Hydrazine at 20 bar must flow from a satellite's tank to a thruster in the next bay. Above the deck a rib with triangular windows parts the two bays, and the equipment walls that meet at it stand across the straight way between the sockets.

Heights are measured down from the mouth of the tank's socket.

1. Both ends enter sockets that face straight down, 6.45 mm in bore and 8 mm deep, with stainless steel stubs. The thruster's mouth is at 49 mm, 513 mm away horizontally.
2. The deck lies from 371 to 380 mm. Directly below each socket it has a 12 mm hole in its top sheet, which is 1.2 mm thick, and a 24 mm hole below that.
3. Under the deck the way is clear down to 396 mm.
4. The line is later wrapped with heater tape to 10 mm diameter, and the wrapped line must pass the holes.
5. Two lines a year, for five years of service without leaks.

The walls block the straight way, and a line led round them through a window of the rib would need a third bend and a guard against the sheet's edge. So the line drops through the deck, crosses beneath it and rises again. Both sockets face down, which makes it a plain U in one plane with two 90° bends and no joint between its ends.

The tube is seamless 304, which hydrazine tolerates and which brazes to the stainless stubs. It is 6.35 mm across with a 0.7 mm wall. At 20 bar the hoop stress is 2 × 2.475 / 0.7 = 7 MPa; handling and bending need the wall more than pressure does.

The level run lies 389 mm below the tank's mouth. Wrapped, it clears the deck by about 4 mm and the space below by 2 mm. The bend radius is 19 mm, three diameters. At 25 mm the tube would already be 1.3 mm off centre in the 12 mm hole, where the wrapping has only 1 mm to spare.

CAD program (build123d, mm):

```python
"""Near feed line. The origin is the centre of its end in the tank's socket, 8 mm above the socket's mouth; Z points up."""

from math import cos, radians, sin
from build123d import *

T_SKIN = 1.21
T_DECK = T_SKIN
Z_DECK = 556
Z_FLOOR = Z_DECK + T_DECK  # the face that the equipment stands on
Z_BALANCE = 905  # plane of the centre of mass in orbit, along which the radial thrusters fire
CELL_PITCH = 20.7
TANK_BAYS, REPEATER_BAYS, CONTROL_BAYS = (228, 48), (288, 108), (348, 168)  # middles of the six bays
ALL_BAYS = TANK_BAYS + REPEATER_BAYS + CONTROL_BAYS
Z_LOWER_CELLS = Z_DECK
FILL_AT = 9
FILL_ROW = 10
SERVICE_ROW = 6
Z_FILL, Z_SERVICE = (Z_LOWER_CELLS + (row + 0.5) * CELL_PITCH for row in (FILL_ROW, SERVICE_ROW))
RADIAL_AT = 6
RADIAL_GAP = 35
WALL_R = 480
POST_R = 620
VALVE_POST_R = 650
AXIAL_AT = 18
RIM_FITTING_R = 630
TANK_SITE = (0, 950)
TANK_PORTS, PORT_DROP, PORT_DEPTH = {"radial": (0, 126), "liquid": (0, 142), "gas": (0, 158), "axial": (20, 126), "fill": (20, 152)}, 22, 8
LINE_D = 6.35
LINE_WALL = 0.7
LINE_BEND = 19
Z_UNDER_DECK = 539
BALANCE_BAYS, BALANCE_R = (REPEATER_BAYS[0], CONTROL_BAYS[0]), {"liquid": 600, "gas": 618}  # where the two lines from tank to tank bend
INLET = 26
INLET_BACK = 28
ELBOW_BACK = 66
VALVE_BACK = 18
FLIP = Rot(180, 0, 0)


def polar(r, at, z=0):
    return Vector(r * cos(radians(at)), r * sin(radians(at)), z)


def radial(at, r, z):
    """On a cylinder: Z points outward, Y up."""
    return Plane(polar(r, at, z), x_dir=polar(1, at + 90), z_dir=polar(1, at)).location


def upright(at, r, z):
    """On a level face: X runs round the axis, Y toward it."""
    return Pos(polar(r, at, z)) * Rot(0, 0, at + 90)


def grid(x, y, z=0):
    return [Pos(i * x / 2, j * y / 2, z) for i in ((-1, 1) if x else (0,)) for j in ((-1, 1) if y else (0,))]


def on(parents, children):
    return [a * b for a in parents for b in children]


def point(place, x=0, y=0, z=0):
    return (place * Pos(x, y, z)).position


def at_height(p, z):
    return Vector(p.X, p.Y, z)


WALLS = {bay: radial(bay, WALL_R, 0) for bay in ALL_BAYS}
AXIAL_THRUSTERS = [upright(bay + AXIAL_AT, RIM_FITTING_R, Z_FLOOR) * FLIP for bay in TANK_BAYS]
FILL_VALVES = [radial(bay + FILL_AT, VALVE_POST_R, Z_FILL) for bay in TANK_BAYS]
RADIAL_POST = radial(CONTROL_BAYS[1] + RADIAL_AT, POST_R, Z_BALANCE)
RADIAL_THRUSTERS = on([RADIAL_POST], grid(2 * RADIAL_GAP, 0))
TANKS = [WALLS[bay] * Pos(*TANK_SITE) for bay in TANK_BAYS]


def tank_port(tank, port):
    return point(tank, TANK_PORTS[port][0], -PORT_DROP, TANK_PORTS[port][1])


def feed_line(outlet, inlet, low, *bends):
    """Centre line of a propellant line that hangs from a tank's port and rises into another, from the port's floor."""
    start, end = (mouth + Vector(0, 0, PORT_DEPTH) for mouth in (outlet, inlet))
    return start, [p - start for p in (start, *[at_height(p, low) for p in (start, *bends, end)], end)]


LINES = {"axial": feed_line(tank_port(TANKS[0], "axial"), point(AXIAL_THRUSTERS[0], 0, -INLET, -ELBOW_BACK), Z_FLOOR + 26),
         "fill": feed_line(tank_port(TANKS[0], "fill"), point(FILL_VALVES[0], 0, -PORT_DROP, -VALVE_BACK), Z_FILL - 60),
         "near": feed_line(tank_port(TANKS[0], "radial"), point(RADIAL_THRUSTERS[1], 0, -INLET, -INLET_BACK), Z_UNDER_DECK),
         "far": feed_line(tank_port(TANKS[1], "radial"), point(RADIAL_THRUSTERS[0], 0, -INLET, -INLET_BACK), Z_UNDER_DECK),
         **{name: feed_line(*[tank_port(tank, name) for tank in TANKS], Z_UNDER_DECK, *[polar(r, bay) for bay in BALANCE_BAYS]) for name, r in BALANCE_R.items()}}
points = LINES["near"][1]
bend = LINE_BEND
d = LINE_D
wall = LINE_WALL

with BuildPart() as rod:
    with BuildLine() as path:
        FilletPolyline(*points, radius=bend)
    with BuildSketch(Plane(points[0], z_dir=points[1] - points[0])):
        Circle(d / 2)
        if wall:
            Circle(d / 2 - wall, mode=Mode.SUBTRACT)
    sweep(path=path.wire())

result = rod.part
```
